This small lever stands on top of a foam elevon and lets a control rod swing it.

Zero is the centre of its seat, a recess 18.6 mm along the span, 15.6 mm fore and aft and 1.3 mm deep. Under the elevon a backing plate takes two 2.2 mm screws from above, 5.5 mm to either side of zero along the span.

The rod ends in a swivel whose 2 mm pin lies along the span, 20 mm above zero and 11.5 mm ahead of it. The swivel's 4.5 mm shoulder and its 4 mm retaining ring are 2.3 mm apart. The rod pulls and pushes fore and aft with up to 20 N, 3.8 mm to one side of the lever's middle. Because the hinge is swept, the pin must be free to lean 5 degrees at full throw. It works outdoors. We need 4000 a year, two for each aircraft.

Nylon is tough and lets a steel or brass pin turn in it dry. Injection moulding makes base and blade in one piece, parted along the blade, with a slide for the screw holes.

The base, 18 x 15 x 1.7 mm, fills the recess and has two 2.4 mm holes.

The blade leans forward to the pin. The rod's pull hardly stresses it: 20 N x 18 mm on a root 13 mm long and 3.6 mm thick is about 4 MPa. But the rod runs 3.8 mm to one side and twists the blade, so the root is kept at 3.6 mm.

Toward the eye the blade thins to 1.8 mm. Between shoulder and retaining ring that leaves 0.5 mm, enough for the swivel to lean 0.5 / 4.25, or nearly 7 degrees, where 5 are needed. The hole is 2.3 mm for the same reason.

CAD program (CadQuery, mm):

```python
"""Elevon horn."""

import cadquery as cq

DRAFT = 0.6  # injection mouldings
HORN_BASE = (18, 15, 1.5)
HORN_HOLE = (-11.5, 20)
HORN_SCREW_X = 5.5
HORN_ROOT, HORN_EYE = 3.6, 1.8  # the thin eye lets the swivel lean, as the swept hinge asks
LEVER_T = 2
PIN_HOLE = 2.1
SCREW_HOLE = 2.4

(w, l, t), (y, z) = HORN_BASE, HORN_HOLE

base = (
    cq.Workplane("YZ")
    .center(0, (t + 0.2) / 2)
    .rect(l, t + 0.2)
    .extrude(w / 2, both=True, taper=DRAFT)
)
blade = (
    cq.Workplane("YZ")
    .polyline([(-l / 2 + 0.5, 1), (l / 2 - 1, 1), (y + 2.6, z + 1), (y - 2.6, z - 1)])
    .close()
    .extrude(HORN_ROOT / 2, both=True)
)
part = base.union(blade)

for s in (1, -1):  # the blade thins from its root to the swivel's seat
    part = part.cut(
        cq.Workplane("XZ")
        .polyline([
            (s * HORN_ROOT / 2, t + 1),
            (s * w, t + 1),
            (s * w, z + 5),
            (s * HORN_EYE / 2, z + 5),
            (s * HORN_EYE / 2, z - 3.5),
        ])
        .close()
        .extrude(l + 5, both=True)
    )

eye = cq.Workplane("YZ").moveTo(y, z).circle(5.8 / 2).extrude(HORN_EYE / 2, both=True)
pin = cq.Workplane("YZ").moveTo(y, z).circle((PIN_HOLE + 0.2) / 2).extrude(LEVER_T, both=True)
screws = (
    cq.Workplane("XY")
    .pushPoints([(-HORN_SCREW_X, 0), (HORN_SCREW_X, 0)])
    .circle(SCREW_HOLE / 2)
    .extrude(2 * t, both=True)
)

result = part.union(eye).cut(pin).cut(screws)
```
